- Upper half of the swivelling housing for a toy car's two drive wheels. It turns endlessly under the gearbox; a cover closes it from below.
- Datum: the upright swivel axis, and the drive axle's centre as height 0.
- A 2 mm shaft turns inside it at up to 580 rpm. The shaft's pinion, 5.3 mm across, has its top at +8.4 mm.
- Gearbox: underside at +12.6 mm, with a 5.5 mm hole, 2.6 deep. A washer 0.8 mm thick, with a 5.3 mm bore, lies between.
- Chassis well: 40 mm across.
- Cover: meets it at height 0. Two 2.3 x 8 mm tapping screws come up through sockets 5 mm across and 0.8 mm deep, 13.3 mm fore and aft.
- Axle: 2 mm. Wheels 20 mm across, from 7.5 to 12.7 mm each side. A crown gear, 14 mm across, has its hub's end 5.4 mm to the right, with a small gate mark on it.
- Load: up to 33 N from a child's push. 200,000 a year.

A round ABS cap, 38 mm across, leaves 1 mm all round in the well. The wheels' corners sweep only sqrt(10² + 12.7²) = 16.2 mm, inside its 1.3 mm wall.

It swivels on the shaft itself, in a 2.1 mm bore 6 mm long. The 5 mm neck has 0.25 mm of room in the gearbox, so it touches only in a knock and adds no friction. The flat top, at +11.8 mm, carries the washer. A boss below ends 0.45 mm above the pinion, which so keeps the turret in when the car is lifted.

Two ribs come down to the axle's centre and hold it in half bores of 2.2 mm; the cover supplies the other halves. Reliefs 3.7 mm across in their inner faces keep the gate mark off the thrust face, and leave 1.1 mm of rib at the bore. Under 33 N that bears about 33 / (2 x 1.1 x 2) = 7.5 MPa.

The cover's screw bosses stand 13.3 mm fore and aft, clear of the crown gear. Everything opens downward, so the mould is simple.

The part in CadQuery (millimetres):

```python
"""Turret. Swivels on the upright shaft; its neck meets the gearbox only in a knock.
Heights are above the floor here: the axle's centre, the brief's height 0, is at z = 10."""

import math
import cadquery as cq

THIN = 1.3
DRAFT = 0.7
FIT_DRAFT = 0.55
LEAD_IN = 0.3
PILOT_D = 1.8
BOSS_D = 5
SPIGOT = 0.8
RUN_D = 2.2
GEAR_BORE = 2.1
HUB_CAP = 0.9  # closes a pressed hub's bore, and stops the press
GATE_RELIEF = (3.7, 0.6)  # in a thrust face, for the gate's vestige on the hub that it meets: diameter, depth
TURRET_R = 19
TURRET_TOP = 21.8
NECK_TOP = 24.9
TURRET_NECK_D = 5
AXLE_Z = 10
DRIVE_Y = 7.5
DRIVE_W = 5.2
DRIVE_AXLE_L = 2 * (DRIVE_Y + DRIVE_W - HUB_CAP)
TURRET_RIB_Y = 6.7
TURRET_RIB_T = 1.2
TURRET_SCREW_X = 13.3
THRUST_Y = TURRET_RIB_Y - (TURRET_RIB_T - 0.1) / 2 - GATE_RELIEF[1]  # the turret's rib takes the axle crown's thrust here
TURRET_BOSS_Z = 18.85


def turned(*corners):
    """A body of revolution about z, from the (radius, z) corners of its section."""
    return cq.Workplane("XZ").polyline(corners).close().revolve(360, (0, 0, 0), (0, 1, 0))


def post(d, root, tip, draft=DRAFT):
    """A drafted boss from the height of its root to that of its tip, where it is d across."""
    more = abs(tip - root) * math.tan(math.radians(draft))
    return turned((0, root), (d / 2 + more, root), (d / 2, tip), (0, tip))


def bore(d, mouth, end, lead=LEAD_IN, draft=0.0):
    """A cored hole with a lead-in at its mouth, where it is d across."""
    way, less = math.copysign(lead, end - mouth), abs(end - mouth) * math.tan(math.radians(draft))
    return turned((0, mouth), (d / 2 + lead, mouth), (d / 2, mouth + way), (d / 2 - less, end), (0, end))


def peg(d, root, tip, draft=0.0):
    """A peg that is d across at its root, with a lead-in at its tip."""
    way, r = math.copysign(LEAD_IN, tip - root), d / 2 - abs(tip - root) * math.tan(math.radians(draft))
    return turned((0, root), (d / 2, root), (r, tip - way), (r - LEAD_IN, tip), (0, tip))


def axle_ribs(root, more=0.0, draft=0.5):
    """Two ribs that end at the drive axle's height, where the cover's ribs meet them; more thickens them inward."""
    high = root - AXLE_Z
    flare = 2 * high * math.tan(math.radians(draft))
    y = TURRET_RIB_Y - more / 2
    return (
        cq.Workplane("XY", origin=(0, 0, root))
        .pushPoints([(0, y), (0, -y)])
        .rect(10 + flare, TURRET_RIB_T - 0.1 + more + flare)
        .extrude(-high, taper=draft)
    )


def axle_bore(d, length):
    """A cylinder along the drive axle, centred on the turret."""
    return cq.Workplane("XZ", origin=(0, 0, AXLE_Z)).circle(d / 2).extrude(length / 2, both=True)


deck = TURRET_TOP - THIN
turret = (
    turned((TURRET_R, AXLE_Z), (TURRET_R - 0.25, TURRET_TOP - 0.8), (TURRET_R - 1, TURRET_TOP), (0, TURRET_TOP), (0, deck), (TURRET_R - 0.25 - THIN, deck), (TURRET_R - THIN, AXLE_Z))
    .edges()
    .filter(lambda e: e.geomType() == "CIRCLE" and abs(e.Center().z - deck) < 0.1)
    .fillet(THIN / 2)
    .union(peg(TURRET_NECK_D, TURRET_TOP, NECK_TOP, FIT_DRAFT))
    .union(post(4.8, deck + 0.1, TURRET_BOSS_Z))
    .union(axle_ribs(deck + 0.1, GATE_RELIEF[1]))
)

screw_boss = post(BOSS_D, deck + 0.1, AXLE_Z).union(post(BOSS_D - 0.2, AXLE_Z, AXLE_Z - SPIGOT, 0))
pilot = bore(PILOT_D, AXLE_Z - SPIGOT, deck - 1, draft=FIT_DRAFT)  # the hole for a tapping screw
for x in (TURRET_SCREW_X, -TURRET_SCREW_X):
    turret = turret.union(screw_boss.translate((x, 0, 0))).cut(pilot.translate((x, 0, 0)))

result = (
    turret
    .cut(axle_bore(RUN_D, DRIVE_AXLE_L))
    .cut(axle_bore(GATE_RELIEF[0], 2 * (THRUST_Y + GATE_RELIEF[1])))
    .cut(bore(GEAR_BORE, TURRET_BOSS_Z, NECK_TOP, 0.2))
)
```
